Suction pad for lifting steel sheet, which may be oily and slightly wavy. Each pad carries 981 N and should hold twice that at 70 kPa of vacuum. Volume is 2,400 a year, from one simple mould.

Heights are from the sheet, with the pad just touching. A steel disc, 136 mm in diameter and 6 mm thick, lies inside the pad with its underside at 11 mm. It has six 8 mm holes on a 109 mm circle. An aluminium hub, 72 mm across, stands on the disc. Under the disc, screw heads reach out to 30 mm radius and hang down 3.3 mm. Air is drawn through holes in the disc at 24 mm radius. A side valve passes over the pad with its lowest edge at 20 mm.

A ball joint above lets the pad tilt. Neighbouring pads limit the diameter to 220 mm.

To hold 1,962 N at 70 kPa the pull must act on at least 189 mm. The soft lip hands about half of its share back to the sheet, so the pull acts midway between the seal and the lip's root. A 205 mm pad on the 136 mm disc would have its seal at 196 mm and its root at 146 mm. That gives 2.1 kN as pressure times area, but the pull would act on about 171 mm, which leaves 1.6 kN, some 350 N short. Widening only the pad, to 220 mm, would still leave it some 200 N short.

So I make the pad 220 mm, the waist 168 mm and the step above it 173 mm, and ask the disc's designer for a disc of 160 mm, with its thickness and holes unchanged. With a 4.5 mm land outside it, the seal is 211 mm across, and the lip's root is 170 mm. The pull then acts on 190.5 mm, which gives 2.0 kN by the same sum. That is barely enough, so a pull-off test has to confirm the hold.

Nitrile rubber stands the oil. It is pressed and cured round the disc, and flows through the six holes to lock itself on. The lip thins from nearly 5 mm at its root to 1.5 mm at the rim, to follow waves. From root to seal it is 20.5 mm wide, where the 205 mm pad would have 25 mm. That makes it stiffer, so the pull-off test has to include wavy sheet.

Under the disc, three support rings stop 2.5 mm above the sheet. When the lip flattens they land, and keep the screw heads off the sheet. Six slots through the rings and 24 shallow grooves under the lip carry the vacuum outward, so the flattened lip doesn't shut it off. The middle is open, 73 mm across, for hub, screws and air. The top stays at 19 mm, below the valve.

CAD program (CadQuery, mm):

```python
"""Pad."""

import cadquery as cq

HUB_D = 72
HUB_Z = 17
DISC_D, DISC_T, KEY_HOLE, KEY_CIRCLE, KEYS = 160, 6, 8, 109, 6  # backing disc, at the diameter asked of its designer
PAD_D, STEP_D, STEP_TOP, WAIST_D, WAIST_Z, LIP_ROOT, LIP_T = 220, 173, 19, 168, 11.5, 9.5, 1.5  # the pull acts midway between seal and lip root
STEP_ROUND = 3
SKIN_Z, RING_Z, RING_W, RINGS, RING_SLOT = 8, 2.5, 5, (44.5, 54.5, 64.5), 6  # support rings under the pad
LIP_UNDER, LIP_LAND, LIP_GROOVES, LIP_GROOVE_W, LIP_GROOVE_DEEP = 5, 4.5, 24, 3, 1  # grooves keep the vacuum under the lip when it lies flat

PAD_EYE, STEP_R, WAIST_R, LIP_R = HUB_D / 2 + 0.5, STEP_D / 2, WAIST_D / 2, PAD_D / 2
PAD_TOP = [(PAD_EYE, HUB_Z), (PAD_EYE, STEP_TOP), (STEP_R, STEP_TOP), (STEP_R, WAIST_Z + 2.5), (WAIST_R, WAIST_Z), (STEP_R, LIP_ROOT), (LIP_R, LIP_T)]
SEAL_R, LIP_ROOT_R = LIP_R - LIP_LAND, WAIST_R + 1
PAD_UNDERSIDE = [(LIP_R, 0), (SEAL_R, 0), (LIP_ROOT_R, LIP_UNDER), (WAIST_R - 2, SKIN_Z), (PAD_EYE, SKIN_Z)]

under, root = HUB_Z - DISC_T, LIP_UNDER + LIP_GROOVE_DEEP
groove = (
    cq.Workplane("XZ")
    .polyline([(WAIST_R - 2, 0), (SEAL_R - 1, 0), (SEAL_R - 1, LIP_GROOVE_DEEP), (LIP_ROOT_R, root), (WAIST_R - 2, root)])
    .close()
    .extrude(LIP_GROOVE_W / 2, both=True)
)
grooves = (
    cq.Workplane("XY")
    .polarArray(0, 180 / LIP_GROOVES, 360, LIP_GROOVES)
    .eachpoint(lambda place: groove.val().moved(place))
)

pad = (
    cq.Workplane("XZ")
    .polyline([*PAD_TOP, *PAD_UNDERSIDE, (PAD_EYE, under), (DISC_D / 2, under), (DISC_D / 2, HUB_Z)])
    .close()
    .revolve(360, (0, 0, 0), (0, 1, 0))
    .faces(">Z")
    .edges(cq.selectors.RadiusNthSelector(-1))
    .fillet(STEP_ROUND)
    .cut(grooves)
)

# slots lead the vacuum out to the lip
slots = (
    cq.Workplane("XY", origin=(0, 0, RING_Z))
    .polarArray(RINGS[1], 30, 360, KEYS)
    .rect(RINGS[1], RING_SLOT)
    .extrude(SKIN_Z - RING_Z)
)
for radius in RINGS:
    ring = (
        cq.Workplane("XY", origin=(0, 0, RING_Z))
        .circle(radius + RING_W / 2)
        .circle(radius - RING_W / 2)
        .extrude(SKIN_Z - RING_Z)
    )
    pad = pad.union(ring.cut(slots))

keys = (
    cq.Workplane("XY", origin=(0, 0, under))
    .polarArray(KEY_CIRCLE / 2, 0, 360, KEYS)
    .circle(KEY_HOLE / 2)
    .extrude(DISC_T)
)

result = pad.union(keys)
```
